Three identical rails carry the 600 mm wide deck of an indoor delivery cart from side to side. Each fits between two side members whose inner faces are 554 mm apart. Two of the rails also rest on 20 mm square posts, centred 100 mm either side of the middle, with 20 mm between post top and deck. The third hangs between the side members alone. A crate 400 mm wide can stand anywhere across the deck: it loads a rail on posts with up to 1,000 N, and the hanging one with up to 500 N. One of the three must take M5 deck screws from above, 187 mm either side of the middle. That makes 600 rails a year.

One piece has to serve as a propped rail and as a free one, so I check both. S235 tube, 20 x 20 x 1.5, fills the height between posts and deck and has a section modulus of 607 mm³.

- On posts, with the crate flush with the deck's edge, 475 N lies beyond a post's outer face, 95 mm out on average: 45,000 N mm, 74 MPa.
- Hanging, with 500 N spread over the middle 400 mm: 250 x (277 - 100) = 44,000 N mm, 73 MPa.

The two cases come out alike, so one section suits all three. They are sawn square to 554 mm and welded at the ends.

Only one rail needs the deck screws, but all get the two 7 mm holes for rivet nuts. One drilling is cheaper than two sorts that can be mixed up.

CAD program (build123d, mm):

```python
"""Cross rail."""

from build123d import *

TUBE = 20
TUBE_WALL = 1.5
TUBE_R = 2
SIDE_RAIL_Y = 287
CROSS_L = 2 * SIDE_RAIL_Y - TUBE
RIVET_NUT_D = 7
DECK_FRONT_Y = 187
DOWN = (Align.CENTER, Align.CENTER, Align.MAX)
CUT = Mode.SUBTRACT


def drill_down(places, d, z, depth):
    """Upright holes in the piece that is being built, from z down."""
    with Locations(*[(x, y, z) for x, y in places]):
        Cylinder(d / 2, depth, align=DOWN, mode=CUT)


def tube_section(w, h):
    with BuildSketch() as section:
        RectangleRounded(w, h, TUBE_R)
        RectangleRounded(w - 2 * TUBE_WALL, h - 2 * TUBE_WALL, TUBE_R - TUBE_WALL, mode=CUT)
    return section.sketch


def tube_along_x(length, w=TUBE):
    extrude(Plane.YZ * tube_section(w, TUBE), length / 2, both=True)


CROSS_NUT_HOLES = [(s * DECK_FRONT_Y, 0) for s in (1, -1)]

with BuildPart() as part:
    tube_along_x(CROSS_L)
    drill_down(CROSS_NUT_HOLES, RIVET_NUT_D, TUBE / 2, TUBE / 2)

result = part.part
```
